In the cage of a two-pole induction motor, current must cross from bar to bar at each end of a laminated core of 34 mm outside diameter. This part makes that connection: it lies flat on the core's end face, the datum, joins sixteen 3 mm copper bars on a 29 mm circle, which are cut to suit it, and sits on a 14.02 mm steel shaft. The cage enters through a stator bore of 34.6 mm, and the end turns around it have a 37 mm bore and reach 12 mm beyond the datum; it runs at 48,000 rpm in rough vacuum, losing heat mainly along the shaft to its bearings and through the thin gas in the air gap, and with two in each pump 2,000 are needed a year.

Current sets the thickness, and strength sets the alloy. In a two-pole cage with sixteen bars the ring carries 1 / (2 sin 11.25°) = 2.6 times a bar's current. At 5 mm thick its section is 10 × 5 − 3.05 × 5 = 35 mm² even across a hole, against 7.1 mm² in a bar. It therefore runs at about half the bar's current density, which keeps heat down where little can escape.

Spin stresses the bore with 0.83 × 8,900 × 5,027² × (0.017² + 0.2 × 0.007²) = 56 MPa. The 0.02 mm shrink fit adds at most 0.02 / 14 × 120,000 = 171 MPa. Pure copper, soft after brazing, would yield and lose its grip. CuCr1Zr hardens as the furnace cools and still conducts well.

The ring is turned, and its sixteen holes are drilled to 3.05 mm, which leaves a thin gap for braze. Outside and bore are ground after brazing, to 34 and 14 mm.

CAD program (OpenSCAD, mm):

```openscad
// End ring.

$fn = 96;

SEAT_D = 14;
CAGE_D = 34;
BARS = 16;
BAR_HOLE = 3.05;
BAR_CIRCLE = 29;
END_RING_T = 5;

eps = 0.01;

module ring(outside, inside, height) {
    difference() {
        cylinder(d = outside, h = height);
        translate([0, 0, -eps])
            cylinder(d = inside, h = height + 2 * eps);
    }
}

module circle_of(d, count, start = 0) {
    for (i = [0 : count - 1])
        rotate([0, 0, start + 360 * i / count])
            translate([d / 2, 0, 0])
                children();
}

difference() {
    ring(CAGE_D, SEAT_D, END_RING_T);
    circle_of(BAR_CIRCLE, BARS)
        translate([0, 0, -eps])
            cylinder(d = BAR_HOLE, h = END_RING_T + 2 * eps);
}
```
